- Stops lumps of undissolved powder over 2 mm as a drone's spray tank is filled from a can.
- Hangs in a round neck. Datum: the neck's flat end face, which has an opening of 86 mm and is 3 mm thick there.
- A gasket lies on the same face, 93 mm inside. The cap presses it to 1.7 mm and must not bear on this part.
- Free depth below the datum: 90 mm to the tank's sloping floor.
- Above the neck there is 90 mm of free height, and the part is lifted out through it for rinsing.
- Ten litres should go through within a minute.
- Pesticides, sun when the cap is off.
- 5,000 a year.

A basket moulded in PP takes the chemicals and rinses clean. The grade must be UV-stabilised, since plain PP turns brittle in the sun. Its rim is 92 across, inside the 93 gasket, and 1.4 thick, so 0.3 stays free under the cap. The floor is 1.4 thick too, and the tapered side 1.55.

The body is 85.2 at the top, loose in the 86 opening, and tapers to 74 at the floor. The taper lets it leave both the mould and the neck easily. It is 48 deep, which lifts out under 90 mm and still holds a head of liquid.

The floor has 42 slots, 11 x 1.5, in two rings, so a 2 mm lump stays behind. Together they open about 670 mm². With 40 mm of liquid standing in the basket, the flow is 0.6 x 670 mm² x 0.89 m/s = 0.36 l/s, or half a minute for ten litres. But that counts on air leaving the tank freely, and under an unbroken rim it can't: the tank has no other vent, such a rim covers the neck and the liquid covers every slot. The pent-up air then escapes only when it lifts the basket with its liquid, at 2.0 N / 5800 mm² = 35 mm of water. That leaves 5 mm of head, so 0.13 l/s or about 80 s, which misses the minute by 20 s. So the rim has eight notches, 8 wide, cut in to a radius of 41.8, with the wall behind each set in to that radius until the taper meets it. The wall is set in on its inner side too and stays 1.4 thick there, where a plain cut would leave 0.6. The notches open 8 x 8 x 1.2 = 77 mm² to the air, which costs under 4 mm of head, and need no slides. With the 36 mm that are left, the flow is 0.6 x 670 mm² x 0.84 m/s = 0.34 l/s, still half a minute for ten litres. They still hold back a 2 mm lump: with the basket pushed against one side of the opening, the gap at the other is 1.2 + 0.4 = 1.6. Test the filling time with them. All slots lie in the floor, where the mould forms them without slides.

The part in build123d (millimetres):

```python
"""Strainer. Hangs by its rim in the filler neck"""

from build123d import *

FILLER_BORE = 86
STRAINER_H, STRAINER_RIM, STRAINER_WALL = 48, FILLER_BORE + 6, 1.4
AIR_NOTCHES, AIR_NOTCH_W, AIR_NOTCH_R = 8, 8, FILLER_BORE / 2 - 1.2  # let the tank's air out past the rim, but no 2 mm lump in


def outline(points, radius=0.0):
    """A flat face through the points, with round corners."""
    turning = sum(a[0] * b[1] - b[0] * a[1] for a, b in zip(points, (*points[1:], points[0])))
    face = Face(Wire.make_polygon(points if turning > 0 else points[::-1]))
    return face.fillet_2d(radius, face.vertices()) if radius else face


def turned(points):
    """A body turned about z from (radius, z) points."""
    return Solid.revolve(outline(points).moved(Plane.XZ.location), 360, Axis.Z)


def ring_piece(points, width):
    """A short piece of a ring from (radius, z) points, that widens downward for draft."""
    half = width / 2
    face = outline(((-half, 3), (half, 3), (half + 0.1, -10), (-half - 0.1, -10)))
    return turned(points) & Solid.extrude(face.moved(Plane.YZ.location), Vector(-STRAINER_RIM, 0, 0))


mouth, foot, t = FILLER_BORE / 2 - 0.4, FILLER_BORE / 2 - 6, STRAINER_WALL
with BuildPart() as strainer:
    add(turned(((0, -STRAINER_H), (foot, -STRAINER_H), (mouth, 0), (STRAINER_RIM / 2, 0), (STRAINER_RIM / 2, t), (mouth - t, t), (foot - t, t - STRAINER_H), (0, t - STRAINER_H))))
    with BuildSketch(Plane.XY.offset(-STRAINER_H)):
        for radius, count in ((12, 12), (26, 30)):
            with PolarLocations(radius, count):
                SlotOverall(11, 1.5)
    extrude(amount=t, mode=Mode.SUBTRACT)
    # Air notches through the rim; the wall behind each is set in, and keeps its thickness
    backing = ring_piece(((AIR_NOTCH_R - t, t), (AIR_NOTCH_R - 0.3, t), (AIR_NOTCH_R - t - 0.1, -9)), AIR_NOTCH_W + 2 * t)
    notch = ring_piece(((AIR_NOTCH_R, 2), (STRAINER_RIM / 2 + 1, 2), (STRAINER_RIM / 2 + 1, -9), (AIR_NOTCH_R - 0.1, -9)), AIR_NOTCH_W)
    turns = [Rot(0, 0, (k + 0.5) * 360 / AIR_NOTCHES) for k in range(AIR_NOTCHES)]
    add([backing.moved(turn) for turn in turns])
    add([notch.moved(turn) for turn in turns], mode=Mode.SUBTRACT)

result = strainer.part
```
